A camera gimbal hangs from a thin plate on rubber balls. To save height, its top motor is sunk up through that plate, and this part holds the motor there. Datum: the plate's upper face, on the motor's axis.

- Plate: 1.5 thick, opening 33.2. Three M2.5 screws come up through it on a circle of 42.
- Motor: 32 across, its outer shell turning. Its back face lies 13 above the datum and has three M2.5 threads on a circle of 25.5, in line with the plate's screws.
- Two leads, 2 and 1.6 thick, enter the motor's back at its middle.
- A second plate, 16 above the datum, has an opening of 42 and moves as the balls give. Two pins leave 60 between them.
- A closed plate, fixed to the second one, lies over that opening, 19 above the datum. The leads come in under it.
- Loads: 82 N downward in a hard landing, and 0.2 N m about the axis.
- 100 a year.

The motor's back is above the plate and its fixing is below, so the natural shape is an upturned cup with a flange. I turn it from 6061, outside first and then bored, which keeps the motor square to the plate.

The cup's bore is 33.2. The motor's shell turns inside it with 0.6 all round, enough to run free. Neither this gap nor the open hole in the roof keeps out spray, so what is live in the motor must be varnished. The wall is 1.2 and the roof 1.5. Both are ample for 82 N, which three screws share.

The flange is 48 across, to carry the screw circle of 42, and 3 thick, so an M2.5 x 4 screw has 2.5 of thread in it after the plate. In the roof three holes of 2.9 take the motor's screws, and a 14 hole passes the leads.

The cup is 14.5 high and 35.6 across. If the balls give, it can enter the upper plate's opening of 42 without touching its rim. The closed plate leaves 4.5 over the roof, so the cup can rise 2.5 before it nips the 2 lead.

The model, in CadQuery:

```python
"""Yaw cap. Heights are the aircraft's: the datum, the plate's upper face, is at z = 291."""

import cadquery as cq

CLEAR = {2.5: 2.9, 3: 3.4, 4: 4.5}  # clearance holes
BOOM_Z = 310
YAW_BACK_Z = 304
DAMPER_H = 16
DAMPER_T = 1.5
CLINCH_H = 1.5
DAMPER_Z = BOOM_Z - CLINCH_H - DAMPER_T - DAMPER_H  # top of the lower plate
YAW_CAP = [(48, DAMPER_Z), (48, DAMPER_Z + 3), (35.6, DAMPER_Z + 3), (35.6, YAW_BACK_Z + 1), (34.6, YAW_BACK_Z + 1.5)]
YAW_CAP_BORE, YAW_CAP_PCD = [(33.2, DAMPER_Z), (33.2, YAW_BACK_Z), (14, YAW_BACK_Z), (14, YAW_BACK_Z + 1.5)], 42
PAN_BACK_PCD = 25.5

cap = (
    cq.Workplane("XZ")
    .polyline([(d / 2, z) for d, z in YAW_CAP + YAW_CAP_BORE[::-1]])
    .close()
    .revolve(360, (0, 0, 0), (0, 1, 0))
)
for pcd, d in ((YAW_CAP_PCD, 2.5), (PAN_BACK_PCD, CLEAR[2.5])):
    holes = (
        cq.Workplane("XY", origin=(0, 0, DAMPER_Z))
        .polarArray(pcd / 2, 30, 360, 3)
        .circle(d / 2)
        .extrude(DAMPER_H)
    )
    cap = cap.cut(holes)

result = cap
```
